If an end switch fails, something solid has to end the tilt of our welding positioner. A hardened 16 mm pin travels with the tilting gear on a 137 mm radius, parallel to the tilt axis. Its tip runs 5 mm from the inner face of a 10 mm mild steel side plate; the gear's face runs 20 mm from it.

Design the block on that plate which the pin strikes, one at each end of travel, 400 a year. With the drive at its torque limit and the load pushing the same way, the pin presses with about 22 kN, square to the block's face. At the upper position the plate's edge lies 17.4 mm behind the struck face; at the lower one it curves, and 14 mm to one side of the pin it lies 15.8 mm behind. A hit is rare, but the block must stay on.

The block stands 15 mm off the plate, so the pin overlaps it by 10 mm and the gear passes with 5 mm to spare. It is 28 mm wide, nearly twice the pin's diameter, which forgives a few millimetres of error in placing it.

Its thickness along the push is 12 mm, which leaves 5 mm to the plate's edge for a weld, but just under 4 mm at one end of the lower block. The weld tapers there, on the side that the push presses against the plate. The pin presses about 11 mm above the plate, so the root bends at 22,000 x 11 / (28 x 12² / 6) = 360 MPa. That is about the yield of S355, without counting the weld, which thickens the root all round. For a rare hit I accept it, subject to a proof load; mild steel would yield.

The block only stands on the plate, so the weld alone keeps it on. A 5 mm fillet all round has a 3.5 mm throat and takes 22,000 x 11 / (3.5 x (28 x 12 + 12² / 3)) = 180 MPa in bending and 22,000 / (3.5 x 80) = 79 MPa in shear, together 197 MPa. That is just inside the 208 MPa usually allowed for a fillet on mild steel. On the struck side it may stand no higher than 5 mm, or the pin meets the weld first.

A flat piece with two 3 mm corner radii needs only a laser. The same block serves both ends, is welded on, and is coated with the frame.

The model, in build123d:

```python
"""Stop block. It stands on its edge on the near plate's inner face; the pin meets z = 0."""

from build123d import *

BLOCK_LONG, BLOCK_HIGH, BLOCK_T = 28, 15, 12


def outline(corners, plane=Plane.XY):
    """A polygon from (x, y) or (x, y, corner radius), its normal that of the plane."""
    points = [c[:2] for c in corners]
    if sum(a[0] * b[1] - a[1] * b[0] for a, b in zip(points, points[1:] + points[:1])) < 0:
        points.reverse()
    with BuildSketch(plane) as sketch:
        Polygon(*points, align=None)
        for x, y, r in (c for c in corners if len(c) > 2 and c[2]):
            fillet(sketch.vertices().sort_by_distance((x, y, 0))[0], r)
    return sketch.sketch


with BuildPart() as stop:
    x = BLOCK_LONG / 2
    extrude(outline([(-x, 0), (x, 0), (x, BLOCK_HIGH, 3), (-x, BLOCK_HIGH, 3)]), BLOCK_T)

result = stop.part
```
